Fingers and dust must be kept off a small belt drive at the end of a linear module. This is the guard's body; a separate lid closes its far end. Datum: the screw's axis and the front face of the drive plate.
- Drive plate: 113.4 x 42.4 x 9 mm, its middle 28 mm toward the motor. The guard seats round and against it, with M3 threads 54 mm to each side of that middle, ±18.5 mm up.
- Screw pulley with belt: 39.8 mm across.
- Motor pulley: 22 mm across, 54.7 mm to the side, adjustable by 1 mm outward.
- Motor's clamping screws: four M3 with 7 mm washers, 10 mm to each side of the motor pulley's axis, ±16.2 mm up. They stand 3.5 mm out of the drive plate's back and move with the pulley.
- The screw pulley's hub reaches 33.7 mm behind the datum face.
- Lid: four M3 screws 53 mm to each side of the middle, ±8 mm up.
- The machine base is 23 mm below the axis and must not be touched; the module may be 55 mm high.
- No load but handling; 600 a year.

Height is the tight dimension: the belt needs 39.8 mm and the base is 23 mm below the axis. The body is 45 mm high, which leaves 0.5 mm over the base. Its room is 40 mm high, opened to a 41.6 mm circle round the large pulley. That gives the belt 0.9 mm of air and leaves a wall of 1.7 mm above and below it. At the motor's end the 40 mm are needed too: they clear the clamping screws' washers by 0.3 mm.

Such a wall mills well in 6061-T6, and at 600 a year a casting die would be hard to repay. Room and skirt are cut from one side, the screw reliefs from the other, and the part is anodised.

The length of 35 mm clears the hub by 1.3 mm. A skirt with 1.2 mm walls goes over the drive plate and closes the joint.

Corner reliefs 19.5 mm long bring the screw heads forward, so M3 x 14 screws do instead of ones over 30 mm long. The end walls, 10 mm thick, take the lid's threads.

The part in build123d (millimetres):

```python
"""Belt housing. x = 0 is the drive plate's front face, and the housing runs toward -x; z = 0 is the machine base, so the screw's axis lies at y = 0, z = 23. The motor lies at -y."""

from build123d import *

AXIS_Z = 23  # screw and motor
SIDES = (-1, 1)
LEAD_IN = 0.5
PITCH = {2.5: 0.45, 3: 0.5, 4: 0.7, 5: 0.8}  # ISO 261 coarse
CLEAR = {2.5: 2.9, 3: 3.4, 4: 4.5, 5: 5.5}  # ISO 273 medium
CASE_Y, CASE_H, CASE_L, CASE_R = (-86, 30), 45, 35, 3
CASE_MID = sum(CASE_Y) / 2
CASE_W = CASE_Y[1] - CASE_Y[0]
CASE_ROOM, CASE_ROOM_R, PULLEY_ROOM_D, SKIRT_T = (96, 40), 4.5, 41.6, 1.2
RELIEF, RELIEF_L, RELIEF_ROUND = 8, 19.5, 1.4
CASE_M = 3
CASE_HOLES = [(CASE_MID + s * (CASE_W - RELIEF) / 2, AXIS_Z + t * (CASE_H - RELIEF) / 2) for s in SIDES for t in SIDES]
COVER_M = 3
COVER_DEPTH = 6.5
COVER_HOLES = [(CASE_MID + s * (CASE_W + CASE_ROOM[0]) / 4, AXIS_Z + t * 8) for s in SIDES for t in SIDES]
PLATE_T = 9
PLATE_R = 2.2
MAX = (Align.CENTER, Align.CENTER, Align.MAX)


def facing(way, points):
    """Places on a face that looks that way."""
    return Locations(*[Plane(origin=p, z_dir=way) for p in points])


def end_face(x, way, holes):
    """Places (y, z) on a face square to the screw's axis."""
    return facing((way, 0, 0), [(x, y, z) for y, z in holes])


def hole(d, depth, lead_in=0):
    Cylinder(d / 2, depth, align=MAX, mode=Mode.SUBTRACT)
    if lead_in:
        Cone(d / 2, d / 2 + lead_in, lead_in, align=MAX, mode=Mode.SUBTRACT)


def drilled_depth(m, depth):
    return round(depth + 2 * PITCH[m], 1)


def tapped(m, depth):
    hole(m, depth)
    hole(m - PITCH[m], drilled_depth(m, depth))


def case_outline(relieved):
    """The belt housing seen along the screw's axis, with or without the reliefs for its screws."""
    with BuildSketch() as outline:
        with Locations((CASE_MID, AXIS_Z)):
            if relieved:
                Rectangle(CASE_W, CASE_H)
                with GridLocations(CASE_W, CASE_H, 2, 2):
                    RectangleRounded(2 * RELIEF, 2 * RELIEF, RELIEF / 2, mode=Mode.SUBTRACT)
            else:
                RectangleRounded(CASE_W, CASE_H, CASE_R)
        if relieved:
            fillet([v for v in outline.vertices() if abs(v.X - CASE_MID) > CASE_W / 2 - 0.1 or abs(v.Y - AXIS_Z) > CASE_H / 2 - 0.1], RELIEF_ROUND)
    return outline.sketch


with BuildPart() as case:
    extrude(Plane.YZ * case_outline(False), amount=RELIEF_L - CASE_L)
    extrude(Plane.YZ.offset(-CASE_L) * case_outline(True), amount=RELIEF_L)
    chamfer(case.faces().sort_by(Axis.X)[0].edges(), LEAD_IN)
    with BuildSketch(Plane.YZ):
        with Locations((CASE_MID, AXIS_Z)):
            RectangleRounded(*CASE_ROOM, CASE_ROOM_R)
        with Locations((0, AXIS_Z)):
            Circle(PULLEY_ROOM_D / 2)
    extrude(amount=-CASE_L, mode=Mode.SUBTRACT)
    with BuildSketch(Plane.YZ):  # the skirt goes over the drive plate
        with Locations((CASE_MID, AXIS_Z)):
            RectangleRounded(CASE_W - 2 * SKIRT_T, CASE_H - 2 * SKIRT_T, PLATE_R)
    extrude(amount=-PLATE_T, mode=Mode.SUBTRACT)
    with end_face(RELIEF_L - CASE_L, -1, CASE_HOLES):
        hole(CLEAR[CASE_M], CASE_L - RELIEF_L)
    with end_face(-CASE_L, -1, COVER_HOLES):
        tapped(COVER_M, COVER_DEPTH)

result = case.part
```
